Cover for the base of a desktop robotic arm. Datum: swing axis, desk at z = 0.

- Hides the controller and base drive; carries no arm load.
- Fixed from below by four 2.9 mm tapping screws at (±36, ±36). They rise through a 104 × 86 mm deck whose top is at z = 54.
- An 80 mm turntable turns in its roof, top face at z = 72. The shell must lift off over it.
- Side y = +68: a rocker switch with a 19 × 12.7 mm body at x = −42, z = 29, and a power plug at x = 22 that needs 13 mm of width up to z = 26.
- Nuts at (−29, ±66) reach z = 18.8. Leads leave below z = 18.
- Room: 150 mm square.
- Indoor use, handled by pupils.
- 1,500 a year.

At 1,500 a year a mould pays for a box with sloping walls, and ABS suits an indoor cover. The wall is 2.2 mm. The rim sits at z = 20, 1.2 mm above the nuts, which also leaves the gap for the leads.

The skirt is 136 mm square with 1.5° of draft. Above z = 38.5 it tapers to 93 mm at the roof, and still clears the deck's edges. The roof opening leaves 1 mm round the turntable, so the shell lifts straight off.

Four bosses hang from the roof to the deck's top, with tapered 2.3 mm pilot holes that stop inside the roof, so no screw shows.

The plug's notch is open at the rim and its sides lean 4°. The core can therefore shut against the cavity there without a slide. The switch window does need a slide, and widens outward by 2° a side to release it.

CAD program (FreeCAD, mm):

```python
"""Base shell."""

from math import atan, cos, radians, tan

import FreeCAD as App
import Part
from FreeCAD import Vector

SHEET = 2
PLATE_Z, PLATE_T = 7, 3
PLATE_TOP = PLATE_Z + PLATE_T
SHELL_W, SHELL_R, SHELL_TOP_W, SHELL_TOP_R, SHELL_WALL, SHELL_DRAFT = 136, 15, 93, 8, 2.2, 1.5
SHELL_Z, SKIRT_Z, SHELL_TOP = 20, 38.5, 72
SHELL_BOSSES = [(x, y) for x in (-36, 36) for y in (-36, 36)]
ROCKER_X, ROCKER_Z, ROCKER_W, ROCKER_H = -42, 29, 19, 12.7
PILLAR_L = 42
DECK_Z = PLATE_TOP + PILLAR_L
DECK_TOP = DECK_Z + SHEET
TABLE_D = 80
CONTROLLER_AT = (0, 37)
JACK_X = 22
JACK_NOTCH = (15, 27)
NOTCH_LEAN = 0.5


def rods(points, d, z0, z1, taper=0):
    """Round bosses or holes in the open part, from z0 to z1."""
    height = abs(z1 - z0)
    end_radius = d / 2 - height * tan(radians(taper))
    return [Part.makeCone(d / 2, end_radius, height, Vector(x, y, z0), Vector(0, 0, z1 - z0))
            for x, y in points]


def rounded(length, width, radius, z):
    x, y = length / 2 - radius, width / 2 - radius
    centres = [(x, y), (-x, y), (-x, -y), (x, -y)]
    arcs = [Part.makeCircle(radius, Vector(cx, cy, z), Vector(0, 0, 1), 90 * i, 90 * (i + 1))
            for i, (cx, cy) in enumerate(centres)]
    edges = []
    for arc, following in zip(arcs, arcs[1:] + arcs[:1]):
        edges += [arc, Part.makeLine(arc.Vertexes[-1].Point, following.Vertexes[0].Point)]
    return Part.Wire(edges)


def rectangle(length, width, z):
    x, y = length / 2, width / 2
    return Part.makePolygon([Vector(-x, -y, z), Vector(x, -y, z), Vector(x, y, z),
                             Vector(-x, y, z), Vector(-x, -y, z)])


SKIRT_TOP_W = SHELL_W - 2 * (SKIRT_Z - SHELL_Z) * tan(radians(SHELL_DRAFT))
ROCKER = (App.Placement(Vector(ROCKER_X, SHELL_W / 2, SHELL_Z), App.Rotation(Vector(1, 0, 0), SHELL_DRAFT - 90))
          * App.Placement(Vector(0, SHELL_Z - ROCKER_Z, 0), App.Rotation()))


def shell_body(wall=0):
    """The shell's outside, or with a wall its room."""
    slope = atan((SKIRT_TOP_W - SHELL_TOP_W) / 2 / (SHELL_TOP - SKIRT_Z))
    top = SHELL_TOP_W - 2 * wall * (1 / cos(slope) - tan(slope))
    body = Part.makeLoft([
        rounded(SHELL_W - 2 * wall, SHELL_W - 2 * wall, SHELL_R - wall, SHELL_Z),
        rounded(SKIRT_TOP_W - 2 * wall, SKIRT_TOP_W - 2 * wall, SHELL_R - wall - 0.5, SKIRT_Z - wall * tan(slope / 2)),
        rounded(top, top, SHELL_TOP_R - wall * 0.6, SHELL_TOP - wall),
    ], True, True)
    # the level edges at the top of the skirt and around the roof
    edges = [e for e in body.Edges
             if abs(e.Vertexes[0].Z - e.Vertexes[-1].Z) < 1e-3 and e.CenterOfMass.z > SHELL_Z + 1]
    return body.makeFillet(3 - wall, edges)


def rocker_window():
    """Formed by a slide, so it widens outward."""
    length, width, depth = ROCKER_W - 0.12, ROCKER_H - 0.12, 50
    widening = 2 * depth * tan(radians(2))
    z = -SHELL_WALL - 1
    window = Part.makeLoft([rectangle(length, width, z),
                            rectangle(length + widening, width + widening, z + depth)], True, True)
    return window.transformed(ROCKER.toMatrix())


def jack_notch(y):
    """The outline of the notch for the XT30 power plug; its sides lean 4 degrees"""
    x, half, top = CONTROLLER_AT[0] + JACK_X, JACK_NOTCH[0] / 2, JACK_NOTCH[1]
    points = [Vector(x - half, y, SHELL_Z), Vector(x + half, y, SHELL_Z),
              Vector(x + half - NOTCH_LEAN, y, top), Vector(x - half + NOTCH_LEAN, y, top)]
    return Part.Face(Part.makePolygon(points + points[:1]))


part = shell_body().cut(shell_body(SHELL_WALL))
part = part.cut(rods([(0, 0)], TABLE_D + 2.2, SHELL_TOP - SHELL_WALL, SHELL_TOP + 1, taper=2)[0])
part = part.multiFuse(rods(SHELL_BOSSES, 6.1, SHELL_TOP - SHELL_WALL, DECK_TOP, taper=0.6))
for hole in rods(SHELL_BOSSES, 2.3, DECK_TOP, SHELL_TOP - SHELL_WALL + 0.4, taper=0.5):
    part = part.cut(hole)
part = part.cut(jack_notch(SHELL_W / 2).extrude(Vector(0, -5, 0)))
part = part.cut(rocker_window())

result = part
Part.show(result)
```
